Design the small pulley of a belt drive inside a robot's elbow. It sits on a 200 W servo motor and drives a 30-tooth pulley at two thirds of the motor's speed. Distances are from the shoulder of the motor's shaft.

- Shaft: 14 mm in diameter, ending at 26 mm, with an M4 thread in its end. The key is 5 mm wide and tops out 9.1 mm from the axis.
- Belt: HTD 5M, 9 mm wide, running from 16.25 to 25.25 mm. Its back stands 1.7 mm above the teeth.
- The large pulley already guides the belt's edge on the side of the shaft's end.
- The belt is hung in place first, and the motor with this pulley is then pushed into it.
- Torque 2 N m at peak, reversing, at up to 4,500 rpm.
- The pulley must be held along the shaft.
- 300 a year.

Two thirds of the speed with 30 teeth driven means 20 teeth here, 30.69 mm over the tips. At 2 N m the belt pulls about 126 N, which aluminium teeth carry easily. So the pulley is turned from 6061-T6 bar, its grooves are milled and its keyway broached.

Because it enters a hanging belt, the outer end must have no flange. The only flange is on the motor side, 36 mm in diameter and 2 thick, ending at 15 mm. That leaves the belt 1.25 mm of play, and the large pulley guards the other edge. The flange stands about 1 mm above the belt's back.

The teeth are 11.5 mm wide for a 9 mm belt. A 24 mm hub fills the distance to the shoulder and leaves 2.7 mm over the keyway.

The whole is 26.5 mm long, 0.5 more than the shaft. A screw and washer at the end therefore clamp the pulley and don't bottom on the shaft.

CAD program (build123d, mm):

```python
"""J4 motor pulley."""

import math
from types import SimpleNamespace as Sizes
from typing import NamedTuple
from build123d import *

DRILL_POINT = 118
REAMED_MOUTH = 0.3  # the lead-in of a reamed hole


class Round(NamedTuple):
    """A turned shape along z. Each step is (diameter, the z at which it ends); the first begins at start."""

    start: float
    outside: list
    inside: list = ()
    edge: float = 0.5
    grooves: list = ()  # diameter, from, to

    @property
    def end(self):
        return self.outside[-1][1]

    @property
    def volume(self):
        solid = lambda steps: sum(math.pi * d * d / 4 * (z - z0) for (d, z), z0 in zip(steps, [self.start] + [z for _, z in steps]))
        return solid(self.outside) - solid(self.inside)


def polar(radius, angle):
    return radius * math.cos(math.radians(angle)), radius * math.sin(math.radians(angle))


def both(size):
    return -size, size


KEYWAY_PLAY = 0.06  # a hub's keyway is DIN 6885 D10, so that it slides onto its key without fitting; an end screw or set screw then holds the hub fast


class Servo(NamedTuple):
    """An AC servo with brake and absolute encoder; its shaft points along +z from the flange at z = 0."""

    name: str
    square: float
    flange: float
    pilot: float
    bolt_circle: float
    screw: int
    shaft: float
    shaft_length: float
    key: tuple  # width, the keyway's reach from the axis
    end_screw: int
    lengths: tuple  # stator, brake, encoder
    grams: int
    oil_seal: tuple = ()  # outside, width; where the shaft stands in grease


SERVO = {
    name: Servo(f"AC servo motor {rating}, 230 V, 3000 rpm (5000 max), 24 V brake, 17-bit absolute encoder, thermal protector" + ", shaft oil seal" * (name in ("J1", "J2", "J3")), *sizes)
    for name, rating, sizes in [
        ("J1", "750 W 2.39 N m", (80, 8, 70, 90, 6, 19, 35, (6, 12.3), 5, (80, 32, 22), 2900, (35, 7))),
        ("J2", "1000 W 3.18 N m", (80, 8, 70, 90, 6, 19, 35, (6, 12.3), 5, (118, 40, 30), 3900, (35, 7))),
        ("J3", "400 W 1.27 N m", (60, 7, 50, 70, 5, 14, 30, (5, 9.3), 4, (54, 34, 30), 1600, (28, 7))),
        ("J4", "200 W 0.64 N m", (60, 7, 50, 70, 5, 14, 30, (5, 9.3), 4, (84, 44, 37), 1500)),
        ("Wrist", "100 W 0.32 N m", (40, 4, 30, 46, 3, 8, 25, (3, 5.4), 3, (55, 28, 21), 650)),
    ]
}
BELTS = Sizes(pitch=5, width=9, back=1.7, pitch_line=0.57, groove=3.2, groove_depth=2.16, tip=0.5, J4=225, J5=365, J6=510)  # HTD 5M
TEETH = Sizes(motor=20, J4=30, wrist=20)


def over_teeth(teeth):
    """The outside diameter of a toothed pulley."""
    return round(teeth * BELTS.pitch / math.pi - 2 * BELTS.pitch_line, 2)


J4_MOTOR_PULLEY = Round(0, [(24, 13), (36, 15), (over_teeth(TEETH.motor), 26.5)], [(SERVO["J4"].shaft, 26.5)], 0.3)


def outline(corners, radius=0):
    """A sketch through corners (x, y) or (x, y, radius)."""
    with BuildSketch() as sketch:
        points = [c[:2] for c in corners]
        turning = sum(a[0] * b[1] - a[1] * b[0] for a, b in zip(points, points[1:] + points[:1]))
        Polygon(*(points if turning > 0 else points[::-1]), align=None)
        for corner in corners:
            if r := corner[2] if len(corner) > 2 else radius:
                fillet(sketch.vertices().sort_by_distance((*corner[:2], 0))[0], r)
    return sketch.sketch


def oblong(x0, x1, y0, y1, radius=0):
    return outline([(x0, y0), (x1, y0), (x1, y1), (x0, y1)], radius)


def contour(shape, inner=False):
    """The outer or inner line of a Round as (radius, z), with a chamfer on each edge that stands out; a slight step is a ramp."""
    steps, sign = (shape.inside or [(0, shape.end)], -1) if inner else (shape.outside, 1)
    points, z0 = [], shape.start
    for k, (d, z1) in enumerate(steps):
        for z, way, other in ((z0, 1, k - 1), (z1, -1, k + 1)):
            rise = sign * (d - steps[other][0]) / 2 if 0 <= other < len(steps) else 4 * shape.edge
            c = min(shape.edge, rise / 2, (z1 - z0) / 3) if d and rise > 0.2 else 0
            ramp = 2 * shape.edge if 0 < rise <= 0.2 else 0
            points += [(d / 2 - sign * c, z), (d / 2, z + way * c)][::way] if c else [(d / 2, z + way * ramp)]
        z0 = z1
    return points


def turn(shape, mode=Mode.ADD):
    """Feature: revolves a Round and cuts its grooves."""
    revolve(Plane.XZ * outline(contour(shape) + contour(shape, True)[::-1]), Axis.Z, mode=mode)
    for d, z0, z1 in shape.grooves:
        revolve(Plane.XZ * oblong(d / 2, d / 2 + 5, z0, z1), Axis.Z, mode=Mode.SUBTRACT)


def hole_shape(holes):
    """What one hole takes out. A thread is plain at its major diameter; a blind hole ends in the drill's point."""
    wide, sunk = holes.counterbore or (holes.d, 0)
    points = [(0, 0.3), (wide / 2, 0.3)] + ([(wide / 2, -sunk), (holes.d / 2, -sunk)] if sunk else [])
    if holes.kind == "ream":
        points[1:] = [(wide / 2 + REAMED_MOUTH + 0.3, 0.3), (wide / 2, -REAMED_MOUTH)]
    if holes.through:
        points += [(holes.d / 2, -holes.depth - 0.3), (0, -holes.depth - 0.3)]
    else:
        points += [(holes.d / 2, -holes.depth)]
        if holes.kind != "drill":
            points += [(holes.core / 2, -holes.depth)]
        if holes.kind == "tap":
            points += [(holes.core / 2, -holes.drilled)]
        points += [(0, -holes.drilled - holes.core / 2 / math.tan(math.radians(DRILL_POINT / 2)))]
    return Solid.revolve(Face(Wire.make_polygon([(r, 0, z) for r, z in points])), 360, Axis.Z)


def drill(*patterns):
    """Feature: cuts patterns of holes."""
    tools = [(holes, hole_shape(holes)) for holes in patterns]
    add([tool.moved(holes.face.location * Pos(*point)) for holes, tool in tools for point in holes.points], mode=Mode.SUBTRACT)


def keyway(key, z0, z1):
    """Feature: a keyway toward +x."""
    extrude(Plane.XY.offset(z0) * oblong(0, key[1], *both((key[0] + KEYWAY_PLAY) / 2)), z1 - z0, mode=Mode.SUBTRACT)


def pulley_groove(teeth):
    """An HTD 5M groove on +x: the centres of its round floor and of its tip radius at +y, where that leaves the rim, and where it meets the floor."""
    rim, floor, tip = over_teeth(teeth) / 2, BELTS.groove / 2, BELTS.tip
    centre, reach = rim - BELTS.groove_depth + floor, rim - tip
    angle = math.degrees(math.acos((centre**2 + reach**2 - (floor + tip) ** 2) / (2 * centre * reach)))
    middle, corner = Vector(centre, 0), Vector(*polar(reach, angle))
    return Sizes(middle=middle, corner=corner, rim=Vector(*polar(rim, angle)), flank=middle + (corner - middle) * floor / (floor + tip))


shape = J4_MOTOR_PULLEY
teeth = TEETH.motor
key = SERVO["J4"].key
holes = None

flange, g = shape.outside[-2][1], pulley_groove(teeth)
with BuildSketch() as gap:
    with BuildLine():
        Polyline((g.middle.X - BELTS.groove / 2, 0), (1.1 * g.rim.X, 0), 1.1 * g.rim, g.rim)
        RadiusArc(g.rim, g.flank, BELTS.tip)
        RadiusArc(g.flank, (g.middle.X - BELTS.groove / 2, 0), -BELTS.groove / 2)
    make_face()
    mirror(about=Plane.XZ)
groove = gap.sketch
with BuildPart() as wheel:
    turn(shape)
    with BuildSketch(Plane.XY.offset(flange)):
        with PolarLocations(0, teeth, start_angle=180 / teeth):
            add(groove)
    extrude(amount=shape.end - flange, mode=Mode.SUBTRACT)
    if key:
        keyway(key, shape.start, shape.end)
    if holes:
        drill(holes)

result = wheel.part
```
